- Datum: the open end of a square tube that covers a motor's encoder, z = 0, outward positive; x runs away from the motor's cable side.
- The part shuts this tube, 20 square outside with R1.5 corners and 18 square inside, and clamps it by two M2 screws on a 22 circle, one of them in the +x, +y corner.
- Encoder cable: 4.2 across, leaves at x = -4, y = 0, in a rubber bush that needs a 6 mm hole. The bush has an inner flange 7 x 1.2.
- Against the flange lies a clamp crimped on the cable, 2.5 long. Its two ears are 1.5 thick and span 9.4 along y. The part must stop it turning or pulling out.
- Two hooks of a side cover lie just inside the tube's -x wall, out to y = 6.1 either way.
- Pulls and twists come by hand. 20,000 a year, indoors.

A flat stamped lid would close the tube but couldn't hold the cable's clamp. With ribs, a locating lip and a hole all on one plate, die-casting in A380 gives everything but the two 2.2 screw holes, which are drilled.

The plate is 1.5 thick, with its outer edge rounded to 0.5. A lip 1.2 high and 17.7 across enters the tube with 0.15 a side. It passes inside the screw in the +x, +y corner. Where x is below -4 and y below 6.6 it is left out, which clears the other screw and the hooks.

Four ribs, 3.2 high, stand in pairs beside the ears. The gap in each pair is 1.7 at the plate, a little more at the tips, for a 1.5 ear, so the cable can turn only slightly. A pull brings the ears against the bush's flange, and they are wider than the hole. The ribs reach 2.0 along the 2.5 clamp.

The bush's hole is 6 inside and opens slightly outward with the 4 degrees of draft.

The part in CadQuery (millimetres):

```python
"""End plate."""

import math
import cadquery as cq

FRAME, FRAME_R = 20, 1.5
END_T = 1.5
BOLT_R = 11  # the two M2 screws that clamp the tube stand on a 22 circle
TIE_ANGLES = (45, 225)
CORE_DRAFT = 4
M2_CLEAR = 2.2
HOLDER_W = 17.7
CORNER_CUT = 9.6
END_EDGE_R = 0.5
LIP_H, LIP_T, LIP_ENDS = 1.2, 1.1, (-4, 6.6)  # the lip stops short of the side cover's hooks
BUSH_AT = -4
BUSH_HOLE = 6
FORK_RIB, FORK_GAP, FORK_AT = (1.5, 2, 3.2), 1.7, 4.7  # two ribs beside each ear stop the encoder cable turning


def polar(radius, angle):
    return radius * math.cos(math.radians(angle)), radius * math.sin(math.radians(angle))


TIES = [polar(BOLT_R, a) for a in TIE_ANGLES]


def inner_square(width, corner_cut):
    """A plate that fits the encoder cover, with two corners cut to pass the end plate's screws."""
    h = width / 2
    c = corner_cut * math.sqrt(2) - h
    points = [(h, -h), (h, c), (c, h), (-h, h), (-h, -c), (-c, -h), (h, -h)]
    return cq.Sketch().polygon(points).vertices().fillet(1)


def end_plate_casting():
    frame = cq.Sketch().rect(FRAME, FRAME).vertices().fillet(FRAME_R)
    plate = (
        cq.Workplane("XY")
        .placeSketch(frame)
        .extrude(END_T, taper=CORE_DRAFT)
        .faces(">Z")
        .edges()
        .fillet(END_EDGE_R)
    )

    lip = (
        cq.Workplane("XY")
        .placeSketch(inner_square(HOLDER_W, CORNER_CUT))
        .extrude(-LIP_H, taper=CORE_DRAFT)
    )
    inset = LIP_T + 0.2
    core = (
        cq.Workplane("XY")
        .placeSketch(inner_square(HOLDER_W - 2 * inset, CORNER_CUT - inset))
        .extrude(-LIP_H, taper=-CORE_DRAFT)
    )
    lip_gap = (
        cq.Workplane("XY")
        .center(LIP_ENDS[0] - FRAME / 2, LIP_ENDS[1] - FRAME / 2)
        .rect(FRAME, FRAME)
        .extrude(-LIP_H, taper=-CORE_DRAFT)
    )
    plate = plate.union(lip.cut(core).cut(lip_gap))

    ribs = (
        cq.Sketch()
        .rarray(FORK_GAP + FORK_RIB[0], 2 * FORK_AT, 2, 2)
        .rect(*FORK_RIB[:2])
        .reset()
        .vertices()
        .fillet(0.4)
    )
    fork = (
        cq.Workplane("XY", origin=(BUSH_AT, 0, 0))
        .placeSketch(ribs)
        .extrude(-FORK_RIB[2], taper=CORE_DRAFT)
    )
    bush_hole = (
        cq.Workplane("XY", origin=(BUSH_AT, 0, 0))
        .circle(BUSH_HOLE / 2)
        .extrude(END_T, taper=-CORE_DRAFT)
    )
    return plate.union(fork).cut(bush_hole)


result = (
    end_plate_casting()
    .copyWorkplane(cq.Workplane("XY", origin=(0, 0, END_T)))
    .pushPoints(TIES)
    .hole(M2_CLEAR)
)
```
